A camera mount hangs under a drone's battery bay, and this part joins the two. Datum: the centre of the bay's four posts, at the height of their lower ends; x is to the right, y forward.

- The posts have M3 threads at (±63, ±42).
- A hanger, 5 mm thick and 18 mm long fore and aft, fixes under the centre with two M2.5 threads at (0, ±6). It carries 30 N of weight, and the roll servo's push comes back through it.
- Below swings a beam, 26 mm thick fore and aft and 215 mm long. It rolls 25° each way about a fore-and-aft axis 25.2 mm down, and its top lies 8 mm above that axis. Its shoulders rise past the level of the posts' ends.
- The roll servo pushes on a ball at (59, 30), 2 mm down. The ball is 6 mm long, on an M2 screw along y. The force is about 25 N lasting with the beam level and 40 N at full roll, and up to 120 N at stall.
- 500 a year.

A full plate would stop the beam, whose shoulders must rise through it on both sides. So the part is a cross. Its spokes, 6 mm wide, run from a 20 mm hub to a 10 mm eye at each post. Where the beam reaches the plate's underside, about 26 mm out, the spokes have already spread clear of its 13 mm half-thickness.

It is cut by water jet from 4 mm aluminium 7075-T6, a flat part that needs no tool at 500 a year. With 30 N in the middle, each spoke bends at the hub by 7.5 N x 66 mm / 16 mm³ = 31 MPa. The servo's push comes back through the hanger, 30 mm behind the ball, and loads the front spokes most. At stall each of them takes 150 N / 4 + 120 N x 30 mm / (2 x 84 mm) = 59 N, which makes 243 MPa. 6061-T6 may yield at 240 MPa and would have no reserve in a stall. 7075-T6 yields above 450 MPa, 1.8 times the stress. It is cut by water jet because a laser leaves fine cracks in this alloy's edges. Outdoors it corrodes sooner than 6061, so the part is anodised.

The ball needs a face square to y. A small ear beside the front right eye ends at y = 33, against the ball's end. An M2 hole is drilled and tapped into its edge, at half the sheet's thickness. So the link's force enters right beside a post.

CAD program (CadQuery, mm):

```python
"""Mount base. z = 0 is its underside; the posts stand on its top, at z = 4."""

import math
import cadquery as cq

M25_CLEAR = 2.7
M3_CLEAR = 3.2
POST_X, POST_Y = 63, 42
HOLDER_R = math.hypot(POST_X, POST_Y)
CROSS_T, CROSS_W, CROSS_HUB, CROSS_EYE = 4, 6, 20, 10  # aluminium 7075-T6 sheet, cut by water jet
HANGER_SCREW_Y = 6
YOKE_GAP = 22
SERVO = (40, 20, 26)
SPLINE = (5.8, 25, 12)
BALL = (4.8, 6)
ANCHOR_X = 59
LINK_Y = SERVO[2] - YOKE_GAP / 2 + SPLINE[2] + BALL[1] / 2


def corners(x, y):
    return [(x, y), (-x, y), (-x, -y), (x, -y)]


EAR_Y = LINK_Y + BALL[1] / 2
EAR_TAP = 14
HANGER_SCREWS = [(0, HANGER_SCREW_Y), (0, -HANGER_SCREW_Y)]

base = cq.Workplane("XY").circle(CROSS_HUB / 2).extrude(CROSS_T)
for x, y in corners(POST_X, POST_Y)[:2]:
    arm = cq.Workplane("XY").rect(2 * HOLDER_R, CROSS_W).extrude(CROSS_T)
    base = base.union(arm.rotate((0, 0, 0), (0, 0, 1), math.degrees(math.atan2(y, x))))

eyes = cq.Workplane("XY").pushPoints(corners(POST_X, POST_Y)).circle(CROSS_EYE / 2).extrude(CROSS_T)
ear = (
    cq.Workplane("XY")
    .polyline([(ANCHOR_X - 2, EAR_Y), (POST_X + 2, EAR_Y), (POST_X + 2, POST_Y), (ANCHOR_X - 2, EAR_Y + 4)])
    .close()
    .extrude(CROSS_T)
)  # ear for the roll link
base = base.union(eyes).union(ear)

base = (
    base.faces(">Z")
    .workplane(origin=(0, 0, CROSS_T))
    .pushPoints(corners(POST_X, POST_Y))
    .hole(M3_CLEAR)
    .faces(">Z")
    .workplane(origin=(0, 0, CROSS_T))
    .pushPoints(HANGER_SCREWS)
    .hole(M25_CLEAR)
)

ear_tap = (
    cq.Workplane("XZ", origin=(0, EAR_Y, 0))
    .moveTo(ANCHOR_X, CROSS_T / 2)
    .circle(2 / 2)
    .extrude(-EAR_TAP)
)

result = base.cut(ear_tap)
```
